A boat's steerable drive leg hangs on a 25 mm stainless tube that turns in two plastic bushes. I need the piece that holds the leg up and stops it from rising.

Datum: the tube's axis and the lower bush's top face. That face and the upper bush's lower face are 47 mm apart; both are 40 mm across with a 25.35 mm bore. The lower one sits in a round dish of 74 mm bore, whose rim stands 3 mm above the face. Your piece turns with the tube, ±40°.

The leg weighs about 4 kg, and chop can push 200 N up or down. It must come off with hand tools when the leg is dropped for service. Salt spray reaches it; sixty a year.

One collar between the bushes does both jobs: its lower face carries the leg and its upper face stops it from rising. It is 46.4 mm long, which leaves 0.6 mm of end float, so it can't bind when the plastic swells. At 200 N the bushes see less than 0.4 MPa.

It is turned from 6061 bar and powder-coated, with its fits masked. The bore is 25.15 mm, so it slides over the tube.

Two M6 set screws, 90° apart, press the tube against the opposite wall, and an Allen key frees them. For them the lower 26 mm is 64 mm across: the 19 mm wall holds a 16 mm screw completely, so nothing sticks out as the leg turns. It clears the dish by 5 mm all round. Above that, a 38 mm neck is enough for the upper bush and saves about 0.1 kg.

The model, in build123d:

```python
"""Collar. Runs between the flanges of both bushes, and so carries the leg."""

from math import cos, radians, sin
from build123d import *

def sind(angle):
    return sin(radians(angle))


def cosd(angle):
    return cos(radians(angle))


def polar(radius, angle):
    return radius * cosd(angle), radius * sind(angle)


PLATE = 4
TRANSOM_PLATE_Z = 390
SPACER_H = 12
PILLAR_L = 84
BASE_Z = TRANSOM_PLATE_Z + SPACER_H + PLATE  # top of the base disc
HEAD_Z = BASE_Z + PILLAR_L + PLATE  # top of the head plate
BUSH_L = 28
BUSH_FLANGE_T = 3
HOUSING_DISH_Z = 9
UPPER_SPIGOT = 6
UPPER_Z = HEAD_Z - PLATE + UPPER_SPIGOT - BUSH_L
COLLAR_D, COLLAR_H, COLLAR_Z = 64, 26, BASE_Z + HOUSING_DISH_Z + BUSH_FLANGE_T
COLLAR_NECK_D, END_FLOAT, HUB_BORE, COLLAR_SCREWS = 38, 0.6, 25.15, (90, 180)
COLLAR_L = UPPER_Z - BUSH_FLANGE_T - END_FLOAT - COLLAR_Z
EDGE = 0.5  # lead-in chamfer


def chamfered_bore(d, start, end):
    return [(d + 2 * EDGE, start), (d, start + EDGE), (d, end - EDGE), (d + 2 * EDGE, end)]


COLLAR_OUTSIDE = [(COLLAR_D - 2, 0), (COLLAR_D, 1), (COLLAR_D, COLLAR_H - 1), (COLLAR_D - 2, COLLAR_H), (COLLAR_NECK_D, COLLAR_H), (COLLAR_NECK_D, COLLAR_L - EDGE), (COLLAR_NECK_D - 2 * EDGE, COLLAR_L)]
COLLAR_INSIDE = chamfered_bore(HUB_BORE, 0, COLLAR_L)
HANGING = (Align.CENTER, Align.CENTER, Align.MAX)


def facing(point, way):
    """A place whose z axis points that way."""
    return Location(Plane(point, z_dir=way))


def drill(places, d, depth):
    """Plain holes, down from each place."""
    with Locations(*places):
        Cylinder(d / 2, depth, align=HANGING, mode=Mode.SUBTRACT)


def half_section(outside, inside=None):
    """The section of a turned piece about z, from its outlines."""
    inside = inside or [(0, outside[0][1]), (0, outside[-1][1])]
    corners = [*outside, *inside[::-1], outside[0]]
    with BuildSketch(mode=Mode.PRIVATE) as section:
        with BuildLine():
            for a, b in zip(corners, corners[1:]):
                start, end = (a[0] / 2, a[1]), (b[0] / 2, b[1])
                if len(b) == 3:
                    RadiusArc(start, end, -b[2])
                elif start != end:
                    Line(start, end)
        make_face()
    return Plane.XZ * section.face()


def radial(angle, radius, z):
    """A place on a hub whose z axis points outward."""
    return facing((*polar(radius, angle), z), (*polar(1, angle), 0))


COLLAR_HOLES = [radial(angle, COLLAR_D / 2, COLLAR_H / 2) for angle in COLLAR_SCREWS]

with BuildPart() as collar:
    revolve(half_section(COLLAR_OUTSIDE, COLLAR_INSIDE))
    drill(COLLAR_HOLES, 6, COLLAR_D / 2)

result = collar.part
```
